We need the rear edge member of a hollow machine base, 200 a year. It joins a 6 mm deck above to a sheet floor below, which stand 30 mm apart, and closes the mains wiring in between. The base is 680 mm wide.

Measure from the middle of the width and from the floor's upper face:
- Deck screws, M4, enter from above at 0, ±167.5 and ±335, 10 mm deep.
- Floor screws, M3, enter from below at 0 and ±167.5.
- A mains inlet sits at +90, height 15: cut-out 27.5 x 20, two M3 screws 40 apart.
- A stop socket with an M12 x 1 thread, 9 mm long, sits at -150, height 15.

The machine weighs 25 kg and is lifted by its left and right edges; take half the weight on this member. Indoor use; anodised, like the deck.

A straight member with a few openings suits 6061 flat bar, sawn to 680 mm and milled. The deck and floor set its 30 mm height.

I choose 10 mm thickness. It leaves 3 mm of metal on each side of the deck's M4 threads and gives the socket's 9 mm thread its full length. The deck's M4 threads are 11 mm deep for the 10 mm of screw, with the drill going further.

The inlet opening is the weak place, with 5 mm left above and below. Half the weight spread over 680 mm gives 123 x 680 / 8 = 10,500 N·mm. The section there has a modulus of 10 x (30³ - 20³) / (6 x 30) = 1,056 mm³, so the stress is about 10 MPa.

The inlet's corners have a 2 mm radius for the cutter. Its M3 holes and the M12 hole go right through, so they are simple to tap. The floor's threads are 6 mm deep.

The bar's anodising can insulate it from the deck and floor, so without an earth point of its own a loose mains wire could make it live. It therefore has an M4 thread, 6 mm deep, in its inner face at +135, height 15. This takes a wire from the inlet's earth, with a toothed washer that bites through the anodising. The drill stops at 8.1 mm, so the outer face stays whole.

CAD program (build123d, mm):

```python
"""Rear bar."""

from types import SimpleNamespace as Sizes
from build123d import *

UP = (0, 0, 1)
DOWN = (0, 0, -1)
PX = (1, 0, 0)
PY = (0, 1, 0)
NY = (0, -1, 0)
CUT = Mode.SUBTRACT


def both(v):
    return -v, v


def grid(xs, ys, zs):
    """Every point with one of these x, y and z."""
    xs, ys, zs = (v if isinstance(v, (list, tuple, range)) else [v] for v in (xs, ys, zs))
    return [(x, y, z) for x in xs for y in ys for z in zs]


def row(count, pitch):
    return [(k - (count - 1) / 2) * pitch for k in range(count)]


PITCH = {2: 0.4, 2.5: 0.45, 3: 0.5, 4: 0.7, 5: 0.8}
BASE_W = 680
BAR_T, BAR_H, BAR_THREAD = 10, 30, 11
BAR_X = (BASE_W - BAR_T) / 2
LONG_BAR_SCREWS = row(5, BAR_X / 2)
SIDE_BAR_SCREWS = row(5, 135)
FLOOR = Sizes(t=1.5, inset=1, long_screws=LONG_BAR_SCREWS[1:-1], side_screws=SIDE_BAR_SCREWS[::2], thread=6, earth=(-20, 440))  # shuts the mains wiring in
INLET = Sizes(x=90, z=BAR_H / 2, w=27.5, h=20, r=2, ears=both(20), thread=BAR_T + 1)  # IEC 60320 C14
INLET.screws = grid([INLET.x + v for v in INLET.ears], BAR_T / 2, INLET.z)
STOP_SOCKET = Sizes(x=-150, z=BAR_H / 2, thread=12, pitch=1, tail=9, out=14, deep=7, plug=32)  # IEC 61076-2-101 M12, A-coded
BAR_EARTH = Sizes(x=135, z=BAR_H / 2, thread=6)  # M4 in the inner face, for a wire from the inlet's earth


def facing(point, way):
    """A place whose z points along way."""
    return Plane(point, x_dir=PY if way[0] else PX, z_dir=way).location


def block(xs, ys, zs, mode=Mode.ADD):
    with Locations((min(xs), min(ys), min(zs))):
        Box(*(max(v) - min(v) for v in (xs, ys, zs)), align=Align.MIN, mode=mode)


def sketch(corners, plane=Plane.XY):
    """An outline through corners (u, v) or (u, v, radius)."""
    with BuildSketch(plane) as drawn:
        Polygon(*[c[:2] for c in corners], align=None)
        for u, v, *radius in corners:
            if radius:
                fillet(drawn.vertices().sort_by_distance((u, v, 0))[0], radius[0])
    return drawn.sketch


def prism(corners, span, plane=Plane.XY, mode=Mode.ADD):
    extrude(sketch(corners, plane.offset(min(span))), max(span) - min(span), dir=plane.z_dir, mode=mode)


def oblong(us, vs, *radius):
    return [(us[0], vs[0], *radius), (us[1], vs[0], *radius), (us[1], vs[1], *radius), (us[0], vs[1], *radius)]


def drilled(points, way, d, depth):
    """Holes in the face that looks along way."""
    with Locations(*[facing(p, way) for p in points]):
        Cylinder(d / 2, depth, align=(Align.CENTER, Align.CENTER, Align.MAX), mode=CUT)


def tapped(points, way, size, depth):
    """Blind threads, drilled three pitches deeper."""
    drilled(points, way, size, depth)
    drilled(points, way, size - PITCH[size], depth + 3 * PITCH[size])


def window_outline(w):
    return oblong([w.x + v for v in both(w.w / 2)], [w.z + v for v in both(w.h / 2)], w.r)


def bar(length, screws, floor_screws):
    block(both(length / 2), both(BAR_T / 2), (0, BAR_H))
    tapped(grid(screws, 0, BAR_H), UP, 4, BAR_THREAD)
    tapped(grid(floor_screws, 0, 0), DOWN, 3, FLOOR.thread)


with BuildPart() as rear:
    bar(BASE_W, LONG_BAR_SCREWS, FLOOR.long_screws)
    prism(window_outline(INLET), both(BAR_T), Plane.XZ, CUT)
    drilled(INLET.screws, PY, 3, BAR_T)
    drilled([(STOP_SOCKET.x, BAR_T / 2, STOP_SOCKET.z)], PY, STOP_SOCKET.thread, BAR_T)
    tapped([(BAR_EARTH.x, -BAR_T / 2, BAR_EARTH.z)], NY, 4, BAR_EARTH.thread)

result = rear.part
```
